A robot's base needs a buffer at each end of its turning range, 4,000 a year, to absorb 385 J once if the arm overruns at full speed; after such a blow it is replaced. Both lie in one circular groove about the turning axis, with mean radius 83 mm, 16 mm wide and 30 mm deep, rounded at its ends against a cast abutment. Its inner wall is only 3 mm high; above that stands the reducer's steel case, of 73 mm radius, which turns with the arm. On each side a 6 mm pin stands on the groove's mean radius 15° from the front, and a steel slider's flat end arrives 121° from the front. A steel dog passes 32 mm above the groove's floor, though never over a buffer that is being crushed, as it follows behind the slider. There the room ends 43 mm above the floor, under the arm's turning rim and the reducer's screw heads. The force must stay within 20 kN, and the hall reaches 40 °C.

The groove gives a long, slim room, so the buffer is a bow that fills it: 15 mm wide, 30 mm high and 146 mm between the centres of its round ends. That is 70 cm³, so 385 J means 5.5 J/cm³.

I choose polyurethane of 55 Shore D and count on it taking this in a third of its length. At 20 kN the end section of 15 × 30 mm carries 44 MPa. Both figures are design values, to be confirmed by a drop test. A steel spring in this section could not store as much.

The heel bears on the abutment, so the pin only keeps the buffer from wandering. Its hole is 5.5 mm, 0.5 mm under the pin, and grips without a screw. When crushed, the rubber swells inward as far as the reducer's case, which makes it 18 mm wide, and upward. A third shorter, its section grows from 450 to 675 mm², so it stands about 38 mm high, within the 43 mm that are free.

Top and bottom are alike. Turned over, the same piece serves the other end, and one press mould makes both.

The part in build123d (millimetres):

```python
"""Base buffer. A bow that lies against the outer wall of the base's groove, pushed onto a pin at its heel; turned over, it serves the other side.

The origin is on the turning axis at half the buffer's height, 15 mm above the groove's floor; x points to the front.
"""

import math
from build123d import *

RANGES = ((-180, 180), (-95, 155), (-210, 69), (-230, 230), (-130, 130), (-400, 400))
STOP_MARGIN = 1  # degrees from the end of a range to the first touch
SLIDER_1_R = 83
SLIDER_1_W = 15
SLIDER_1_HALF = 17
DOG_HALF = 24
ABUTMENT_Z, ABUTMENT_HALF, BUFFER_PIN = 222, 15, (6, 30)
DECK_TOP = 192


def level(axis, at):
    return {"X": Plane.YZ.offset(at), "Y": Plane.XZ.offset(-at), "Z": Plane.XY.offset(at)}[axis[-1]]


def sign(way):
    return -1 if way[0] == "-" else 1


def heading(way):
    return Vector(*(sign(way) * (way[-1] == axis) for axis in "XYZ"))


def leaning(centre, radius, angle):
    """The point at an angle from upright, positive forward."""
    return centre[0] + radius * math.sin(math.radians(angle)), centre[1] + radius * math.cos(math.radians(angle))


def arcs(circles, inset=0):
    """Start, middle and end of the band's arc on each circle."""
    leave = [math.atan2(b[1] - a[1], b[0] - a[0]) - math.acos((a[2] - b[2]) / math.dist(a[:2], b[:2])) for a, b in zip(circles, circles[1:] + circles[:1])]
    spans = [(leave[k - 1], (leave[k] - leave[k - 1]) % math.tau) for k in range(len(circles))]
    return [[(u + (r - inset) * math.cos(t + f * span), v + (r - inset) * math.sin(t + f * span)) for f in (0, 0.5, 1)] for (u, v, r), (t, span) in zip(circles, spans)]


def outline(circles, inset=0):
    with BuildSketch() as sketch:
        if len(circles) == 1:
            with Locations(circles[0][:2]):
                Circle(circles[0][2] - inset)
        else:
            bends = arcs(circles, inset)
            with BuildLine():
                for bend, following in zip(bends, bends[1:] + bends[:1]):
                    ThreePointArc(*bend)
                    Line(bend[2], following[0])
            make_face()
    return sketch.sketch


def arc_slot(radius, width, middle, half):
    with BuildSketch() as sketch:
        with BuildLine(mode=Mode.PRIVATE) as line:
            CenterArc((0, 0), radius, 90 - middle - half, 2 * half)
        SlotArc(line.edge(), width)
    return sketch.sketch


def pad(axis, shape, start, end, inset=0, mode=Mode.ADD):
    sketch = shape if isinstance(shape, Sketch) else outline(shape, inset)
    extrude(level(axis, start) * sketch, end - start, dir=heading(axis[-1]), mode=mode)


SLIDER_1_TRAVEL = RANGES[0][1] - 180 + STOP_MARGIN + DOG_HALF + SLIDER_1_HALF
BUFFER_1_TIP = 180 - SLIDER_1_TRAVEL - SLIDER_1_HALF - math.degrees(math.asin(SLIDER_1_W / 2 / SLIDER_1_R))  # from the front
BUFFER_1_PINS = [leaning((0, 0), SLIDER_1_R, 90 + side * ABUTMENT_HALF) for side in (-1, 1)]


def holes(d, points, start, end, axis="Z"):
    with BuildSketch() as sketch:
        with Locations(*points):
            Circle(d / 2)
    pad(axis, sketch.sketch, start, end, mode=Mode.SUBTRACT)


half = (ABUTMENT_Z - DECK_TOP) / 2
with BuildPart() as buffer:
    pad("Z", arc_slot(SLIDER_1_R, SLIDER_1_W, 90 - (BUFFER_1_TIP + ABUTMENT_HALF) / 2, (BUFFER_1_TIP - ABUTMENT_HALF) / 2), -half, half)
    holes(BUFFER_PIN[0] - 0.5, BUFFER_1_PINS[:1], -half, half)

result = buffer.part
```
